A copper bar with crucible pockets slides through a fixed head in ultra-high vacuum. Two of these parts carry it from below and keep it from wandering sideways.

- Axle: a fixed 4 mm stainless pin across the bar, its axis 5 mm below the bar's underside.
- Bar: 28 mm wide. A groove along its underside, 3 mm wide and 1.8 deep, is centred 11 mm from the bar's middle.
- Each sits in a well 18.2 mm wide, from 5.7 mm on one side of the bar's middle to 12.5 mm on the groove's side. The well is 20 mm long, centred on the axle, and its floor is 7.5 mm below the axle's axis.
- Sideways, the bar may move 0.2 mm either way.
- Load: allow 20 N on each. Travel 101.6 mm, by hand.
- No grease, and no metal that evaporates at the 230 °C bake.
- 80 a year, two in each product.

Carrying and guiding are done by one turned piece: a 10 mm tread under the bar and a 13 mm flange in its groove. The tread is 15.2 mm long and reaches past both sides of the bar's middle, so the bar does not tip off it.

The flange is 2.8 mm wide in a 3 mm groove, and the roller 18 mm in an 18.2 mm well. Each gives 0.1 mm either way, which adds up to the 0.2 mm allowed. The flange stands 1.5 mm above the tread, so it clears the groove's bottom by 0.3 mm and the load stays on the tread.

Aluminium bronze runs dry on the stainless pin without seizing, and holds no zinc to evaporate. The pressure in the 4.05 mm bore is only 20 N / (4 x 18 mm) = 0.3 MPa. Bore, tread and flange are cut in one chucking, so the bar does not rise and fall as the roller turns.

The part in build123d (millimetres):

```python
"""Roller. z runs along the axle's axis, from the tread's free end at 0 to the flange, on the groove's side of the bar."""

from build123d import *

TRACK_W = 3
PLAY = 0.05
ROLLER_D = 10
ROLLER_W = 18
AXLE_D = 4
ROLLER_RIM, ROLLER_PLAY = 13, 0.2  # the flange guides the bar sideways
BASE = (Align.CENTER, Align.CENTER, Align.MIN)


def drill(table):
    for h in table:
        with Locations(*[Plane(origin=p, z_dir=h.way) for p in h.places]):
            Cylinder(h.d / 2, h.depth, align=BASE, mode=Mode.SUBTRACT)
            if h.core_depth > h.depth:
                Cylinder(h.core / 2, h.core_depth, align=BASE, mode=Mode.SUBTRACT)
            if h.kind == "blind":  # the drill's point
                with Locations((0, 0, h.depth)):
                    Cone(h.d / 2, 0, 0.3 * h.d, align=BASE, mode=Mode.SUBTRACT)
            if h.sink:
                Cone(h.sink / 2, h.d / 2, (h.sink - h.d) / 2, align=BASE, mode=Mode.SUBTRACT)


def sleeve(d, bore, length, edge=0.4):
    return [(bore / 2, 0), (d / 2 - edge, 0), (d / 2, edge), (d / 2, length - edge), (d / 2 - edge, length), (bore / 2, length)]


TREAD_W = ROLLER_W - TRACK_W + ROLLER_PLAY
ROLLER = [*sleeve(ROLLER_D, AXLE_D + PLAY, ROLLER_W)[:3], (ROLLER_D / 2, TREAD_W),
          *[(r, TREAD_W + z) for r, z in sleeve(ROLLER_RIM, AXLE_D + PLAY, ROLLER_W - TREAD_W)[1:]]]
profile = ROLLER
table = ()

with BuildPart() as part:
    with BuildSketch(Plane.XZ):
        Polygon(*profile, align=None)
    revolve(axis=Axis.Z)
    drill(table)

result = part.part
```
